- Two pairs of these gears turn a drive through 90° inside a robot's wrist. All four are to be one part.
- Datum: the point where the two shafts' axes cross.
- Each gear's back bears on a ring of 12 bore, 29 from that point.
- The four seats are on three 12 mm shafts: three are ground to 12.01, where the gear must sit tight, and one to 11.97, where it must slide on. Each has a 4 wide key, 12 long, whose top is 7.5 from the axis.
- On the sliding one, a sleeve 18 across clamps the gear from the front with 3.5 kN. A tight gear at the other end of that shaft takes the same pull on its back, and only its fit holds it.
- Peak torque 22 N m, both ways, at up to 3,700 rpm, in grease.
- The shop has no gear grinder. Shims set each mesh to 0.1 backlash.
- Room: a radius of 24 round each shaft.
- 4,800 a year.

One gear for all four places needs equal tooth counts: 18 teeth of module 2.25 on a 45° cone. The tips are 43.7 across, inside the room given. The face is 8 wide. At its middle the peak load is 22 / 0.0174 = 1.26 kN, about 240 MPa at the roots, so the steel is 16MnCr5, case-hardened.

The blank is turned and the keyway broached. The teeth are milled straight, since their flanks cannot be ground afterwards, and then barrel-finished. Each gear gives up 0.05 for backlash.

The bore alone is ground, to 11.98. It presses on the 12.01 seats with 0.03 of interference and slides on the 11.97 one. The interference gives about 170 MPa over 430 mm², which at a friction of 0.1 holds 7 kN, twice the clamping pull.

The hub is 21 across, which leaves 2.4 mm at the keyway's corners, and ends at 29 for the ring behind it. The front is a flat, 25.7 across and 16.3 from the crossing point, so the sleeve has a square face to clamp.

The model, in FreeCAD:

```python
"""Mitre gear."""

import math

import FreeCAD as App
import Part
from FreeCAD import Vector

TIGHT = 0.02
BACKLASH = 0.05
MODULE, TEETH, MATE = 2.25, 18, 18
FACE, BACK, HUB = 8, 29, 21
BORE = 12 - TIGHT
KEYWAY_WIDTH, KEYWAY_TOP = 4, 7.8
UP = Vector(0, 0, 1)


def polar(r, angle):
    """The point r along a ray at that angle."""
    return Vector(r * math.cos(math.radians(angle)), r * math.sin(math.radians(angle)), 0)


def half_gap(module, teeth, backlash, r):
    """Half the angle between two 20 degree involute teeth, at a radius."""
    pitch, angle = module * teeth / 2, math.radians(20)
    roll = math.acos(min(pitch * math.cos(angle) / r, 1))
    return math.degrees((math.pi * module / 2 + backlash) / (2 * pitch) - math.tan(angle) + angle + math.tan(roll) - roll)


def tooth_gap(module, teeth, backlash):
    """The gap between two teeth, centred on +X."""
    pitch = module * teeth / 2
    base, root, tip = pitch * math.cos(math.radians(20)), pitch - 1.25 * module, pitch + 1.15 * module
    foot = max(base, root)

    def flank(r, side):
        return polar(r, side * half_gap(module, teeth, backlash, r))

    def flank_points(side):
        return [flank(foot + share * (tip - foot), side) for share in (0, 0.08, 0.3, 0.6, 1)]

    left, right = flank_points(1), flank_points(-1)
    left_root, right_root = flank(root, 1), flank(root, -1)
    outer = Vector(tip + module, 0, 0)

    curves = []
    if foot > root:
        curves.append(Part.LineSegment(left_root, left[0]))
    curves += [
        Part.Arc(left[0], left[1], left[2]),
        Part.Arc(left[2], left[3], left[4]),
        Part.LineSegment(left[4], outer),
        Part.LineSegment(outer, right[4]),
        Part.Arc(right[4], right[3], right[2]),
        Part.Arc(right[2], right[1], right[0]),
    ]
    if foot > root:
        curves.append(Part.LineSegment(right[0], right_root))
    curves.append(Part.LineSegment(right_root, left_root))
    return Part.Wire([curve.toShape() for curve in curves])


# The pitch cone: its half angle, the distance from its apex to the heel,
# and the toe's share of that distance
cone = math.degrees(math.atan2(TEETH, MATE))
distance = MODULE * math.hypot(TEETH, MATE) / 2
toe = 1 - FACE / distance
cos, sin = math.cos(math.radians(cone)), math.sin(math.radians(cone))


def on_cone(share, height):
    """The point at a share of the cone's length, and height modules outside it."""
    along, out = share * distance, share * height * MODULE
    return Vector(along * sin + out * cos, 0, along * cos - out * sin)


def bevel_blank():
    inner, heel = on_cone(toe, -1.5), on_cone(1, -2.5)
    corners = [
        Vector(BORE / 2, 0, inner.z),
        inner,
        on_cone(toe, 1),
        on_cone(1, 1),
        heel,
        Vector(HUB / 2, 0, heel.z),
        Vector(HUB / 2, 0, BACK),
        Vector(BORE / 2, 0, BACK),
    ]
    profile = Part.Face(Part.makePolygon(corners + corners[:1]))
    # Start the turn in a tooth gap, so that the seam splits no tooth
    profile.rotate(Vector(0, 0, 0), UP, 180 / TEETH)
    return profile.revolve(Vector(0, 0, 0), UP, 360)


# Teeth on a cone whose apex is the origin; the hub lies toward +Z
sections = []
for share in (toe - 0.05, 1.05):
    section = tooth_gap(share * MODULE, TEETH / cos, share * BACKLASH)
    section.Placement = App.Placement(Vector(0, 0, share * distance / cos), App.Rotation(Vector(0, 1, 0), cone))
    sections.append(section)
gap = Part.makeLoft(sections, True, True)
gaps = [gap.rotated(Vector(0, 0, 0), UP, (180 + 360 * i) / TEETH) for i in range(TEETH)]

# The hub's keyway, on the +X side
keyway = Part.makeBox(KEYWAY_TOP, KEYWAY_WIDTH, BACK, Vector(0, -KEYWAY_WIDTH / 2, 0))

result = bevel_blank().cut(gaps).cut(keyway)
Part.show(result)
```
